This is the pale top panel on a pool robot's coloured rear hood. Take x forward from mid-wheelbase and z from the floor. It lies in a recess 2.2 mm below an arched surface with radii of 248 mm lengthwise and 2,500 mm across, which peaks at z = 232, x = 5. The recess ends at x = -132.75 and is 240.5 mm wide. Four 2.9 mm screws come from below through wells, with floors 7.1 mm wide at z = 213.9 (x = -43, y = ±97) and 6.6 mm wide at z = 190.5 (x = -110, y = ±93). A fixed deck, rounded to x = -30.5 at its foot and -30.3 beside the panel, stands 2.8 mm above the surface, with a 1.5 mm round on its upper edge. It has a 2 mm step round it, 2.1 mm below the surface. At x = 2.7, z = 229 the panel meets a fixed front panel, whose edge will follow this one. The hood swings up about a cross axis at x = 25, z = 218. Expect sun, chlorine and 20,000 a year.

The seam with the fixed panel decides the front edge. From the hinge, that edge lies 22.3 mm behind and 11 mm above, so it starts to move up and forward at 26 degrees from the vertical. An upright joint would jam or need a wide gap. The edge leans 25 degrees instead, and a gap of 0.25 mm is enough.

A second colour calls for a separate piece. ASA keeps its colour in the sun, and the skin is an injection moulding 2 mm thick. Round the deck it stays 1.4 mm clear and laps the step by about 0.6 mm, so little water slips through when the hood is shut. The swing sets that gap: the panel's lower edge moves about 1 mm forward before it has risen past the deck's rounded edge, and with a gap of 0.9 mm it would rub at the deck's rear corners. The 1.4 mm leaves about 0.4 mm to pass.

Four bosses hang into the wells and take the screws from below, which leaves the top face unbroken. Their pilot holes are 9.2 mm deep and stop about 2 mm under the outer face. Toward the tail the skin rises into a raised field with sloping sides. The field is hollowed right up to its front end, so that the skin is 2 mm thick there too. With a hollow that ended at x = -92, it would be 2.6 to 3.9 mm thick from there forward to about x = -70, and would leave sink marks in the top face.

The part in build123d (millimetres):

```python
"""Hood trim."""

import functools
import math
from build123d import *

DRAFT = 0.6
SIDES = (-1, 1)  # right, left
TAPPING = {2.9: (2.3, 3.3, 6.2, 5.5, 2.4), 3.5: (2.8, 3.9, 7.6, 6.6, 2.9), 4.2: (3.3, 4.6, 9, 8, 3.5)}
CROWN_X, CROWN_TOP, CROWN_R, CAMBER_R = 5, 232, 248, 2500  # the top's radii, lengthwise and across
SEAM_X = 2.7
TRIM_GAP = 0.25
SCARF_Z, SCARF_LEAN = 229, 25  # the trims' seam leans as the hood's edge travels, so that it shuts close
TRIM_THICK = 2
TRIM_LINE = (120, 5, 1100, 157, 400, -132.5, 560, 40, 33)
DECK_LINE = (94, 19, 115, 84, 900, -30.5, 250, 55, 22)
HOOD_WELLS = [(x, s * y) for s in SIDES for x, y in ((-43, 97), (-110, 93))]
WELL_DEEP = 11.5
DECK_GAP = 1.4  # the trim's lower edge moves 1 forward before it has risen past the deck


def lean(depth, draft=DRAFT):
    """How far a drafted wall moves over that depth."""
    return abs(depth) * math.tan(math.radians(draft))


def rod(d, z0, z1, at=(0, 0), draft=DRAFT):
    """A round post or hole, d across at z0 and narrower toward z1."""
    plane = Plane((*at, z0), x_dir=(1, 0, 0), z_dir=(0, 0, math.copysign(1, z1 - z0)))
    if draft:
        return Solid.make_cone(d / 2, d / 2 - lean(z1 - z0, draft), abs(z1 - z0), plane)
    return Solid.make_cylinder(d / 2, abs(z1 - z0), plane)


def drawn(sketch, z0, z1, draft=DRAFT):
    """The sketch at z0, drawn out to z1 and narrowing on the way."""
    solid = Solid.extrude(sketch.face().moved(Pos(0, 0, z0)), Vector(0, 0, z1 - z0))
    walls = [face for face in solid.faces() if abs(face.normal_at().Z) < 0.5]
    return solid.draft(walls, Plane((0, 0, z0), z_dir=(0, 0, z1 - z0)), draft) if draft else solid


def slab(x0, x1, y0, y1, z0, z1, r=0, draft=DRAFT):
    """A block with that plan at z0, narrowing toward z1."""
    with BuildSketch() as plan:
        with Locations(((x0 + x1) / 2, (y0 + y1) / 2)):
            Rectangle(abs(x1 - x0), abs(y1 - y0))
        if r:
            fillet(plan.vertices(), r)
    return drawn(plan.sketch, z0, z1, draft)


def block(x0, x1, y0, y1, z0, z1):
    return Solid.make_box(abs(x1 - x0), abs(y1 - y0), abs(z1 - z0), Plane((min(x0, x1), min(y0, y1), min(z0, z1))))


def tilted(x, z, angle):
    """A frame on the centre plane whose z leans toward the nose."""
    return Pos(x, 0, z) * Rot(0, angle, 0)


def boss(size, face, root, at):
    return rod(TAPPING[size][2] + 2 * lean(face - root), root, face, at)


def pilot(size, mouth, end, at=(0, 0)):
    return rod(TAPPING[size][0] + lean(mouth - end), mouth, end, at)


def crown_height(x, y, lift=0):
    return CROWN_TOP - CAMBER_R + math.sqrt((CAMBER_R - CROWN_R + math.sqrt((CROWN_R + lift) ** 2 - (x - CROWN_X) ** 2)) ** 2 - y ** 2)


@functools.cache
def crown(lift=0):
    """All that lies under the arched top, raised by lift."""
    with BuildPart() as barrel:
        with BuildSketch(Plane.XZ):
            with BuildLine():
                arc = CenterArc((0, CAMBER_R - CROWN_R), CROWN_R + lift, 20, 140)
                Line(arc @ 1, arc @ 0)
            make_face()
        revolve(axis=Axis.X, revolution_arc=9)
    return barrel.part.solid().moved(Pos(CROWN_X, 0, CROWN_TOP - CAMBER_R) * Rot(-4.5, 0, 0))


def oval(line, grow=0):
    """A plan of four long arcs with round corners."""
    half, widest, side_r, nose, nose_r, tail, tail_r, front, back = line
    with BuildSketch() as plan:
        with Locations(Location((nose - nose_r, 0), 180)):
            Circle(nose_r + grow)
        with Locations((tail + tail_r, 0)):
            Circle(tail_r + grow, mode=Mode.INTERSECT)
        for side in SIDES:
            with Locations(Location((widest, side * (half - side_r)), -90 * side)):
                Circle(side_r + grow, mode=Mode.INTERSECT)
        fillet(plan.vertices().sort_by(Axis.X)[-2:], front + grow)
        fillet(plan.vertices().sort_by(Axis.X)[:2], back + grow)
    return plan.sketch


def fence(line, grow=0):
    """An upright body on that plan, which gives a thin skin its edge."""
    return drawn(oval(line, grow), 165, 245, 0)


def past_scarf(way):
    """All that lies ahead of (1) or behind (-1) the seam between the trims."""
    return block(way * TRIM_GAP / 2, way * 260, -220, 220, -160, 160).moved(tilted(SEAM_X, SCARF_Z, SCARF_LEAN))


def well_face(at):
    """The height at which a trim's or the deck's boss stands in its well."""
    return round(crown_height(*at) - WELL_DEEP, 1)


def well_boss(size, at, top):
    """A boss that hangs from a skin into its well."""
    with BuildPart() as stud:
        add(boss(size, well_face(at), 238, at))
        add(crown(top), mode=Mode.INTERSECT)
    return stud.part


def well_pilot(size, at):
    return pilot(size, well_face(at), well_face(at) + 9.2, at)


def spine(inset=0):
    """The raised field at the tail."""
    return slab(1.3 * inset - 39, 42 - 1.3 * inset, 1.3 * inset - 68, 68 - 1.3 * inset, -14, -inset, r=34 - 1.3 * inset,
                draft=40).moved(tilted(-100, 211, -18.5))


@functools.cache
def make_hood_trim():
    with BuildPart() as trim:
        add(crown() & fence(TRIM_LINE) & past_scarf(-1))
        add(spine() - crown(-1))
        add([crown(-TRIM_THICK), spine(TRIM_THICK), fence(DECK_LINE, DECK_GAP - 0.2)], mode=Mode.SUBTRACT)
        add([well_boss(2.9, at, -0.5) for at in HOOD_WELLS])
        add([well_pilot(2.9, at) for at in HOOD_WELLS], mode=Mode.SUBTRACT)
    return trim.part


result = make_hood_trim()
```
